On each driven wheel of an outdoor ground robot, a rubber lip seal keeps mud out of the wheel bearings, and this part gives the seal something to run on. It sits on a 29.97 mm shaft between the bearing's inner ring, at 0, and the wheel hub's face, at 20 mm; the shaft's nut clamps all three together. The double-lip seal, for a 42 mm shaft, lies from 6 to 14 mm and is pushed on from the hub's end after this part is in place. It turns with the shaft at up to 100 rpm in wet grit. We need 400 a year.

Grit under a seal lip cuts a groove into soft metal, and rust then tears the lip. I therefore use stainless 420, which can be hardened, and turn the sleeve from tube. A separate sleeve can also be replaced without scrapping the shaft.

The bore is 30 mm, ground, so that it slides onto the 29.97 shaft. The length is 20 mm, because the sleeve passes the nut's clamping force from hub to bearing. The outside is 42 mm and plunge-ground: a grinding wheel that travels along the track leaves a fine thread, which pumps water past the lip.

The seal arrives from the hub's end, so that end tapers by 1.75 mm in radius over 3.1 mm and opens the lips gently. The taper starts at 16.9 mm, clear of the seal at 14. The edges of the bore have 0.5 mm chamfers. On the outer edge at the bearing's end that would be too little: the face there would be 41 mm across, but the bearing, a 6206-2RS, takes a shoulder of at most about 40.3 mm, and beyond that the turning sleeve can rub on the bearing's own rubber seal. That chamfer is therefore 1.5 mm, which brings the face down to 39 mm.

The part in FreeCAD (millimetres):

```python
"""Seal sleeve."""

import FreeCAD as App
import Part
from FreeCAD import Vector

WHEEL_BEARING = (30, 62, 16)  # 6206-2RS
OUTER_BEARING = 412
SLEEVE, SLEEVE_D, SLEEVE_LEAD = OUTER_BEARING + WHEEL_BEARING[2], 42, (1.75, 3.1)  # the lead-in is that of ISO 6194
HUB = 448


def half_section(*points):
    """The half section of a turned piece from (radius, z) corners; a third number chamfers that corner."""
    path = []
    for before, (r, z, *size), after in zip([points[-1], *points], points, [*points[1:], points[0]]):
        here = Vector(r, 0, z)
        if size:
            for other in (before, after):
                along = Vector(other[0], 0, other[1]) - here
                path.append(here + along * (size[0] / along.Length))
        else:
            path.append(here)
    return Part.Face(Part.makePolygon([*path, path[0]]))


stock = 0
bore = WHEEL_BEARING[0]
track = SLEEVE_D
length = HUB - SLEEVE
lead = SLEEVE_LEAD

inside, outside = bore / 2 - stock, track / 2 + stock
# the 1.5 chamfer keeps the face clear of the bearing's own seal
profile = half_section(
    (inside, 0, 0.5),
    (outside, 0, 1.5),
    (outside, length - lead[1] * (1 + stock / lead[0])),
    (track / 2 - lead[0], length),
    (inside, length, 0.5),
)

result = profile.revolve(Vector(0, 0, 0), Vector(0, 0, 1), 360)
Part.show(result)
```
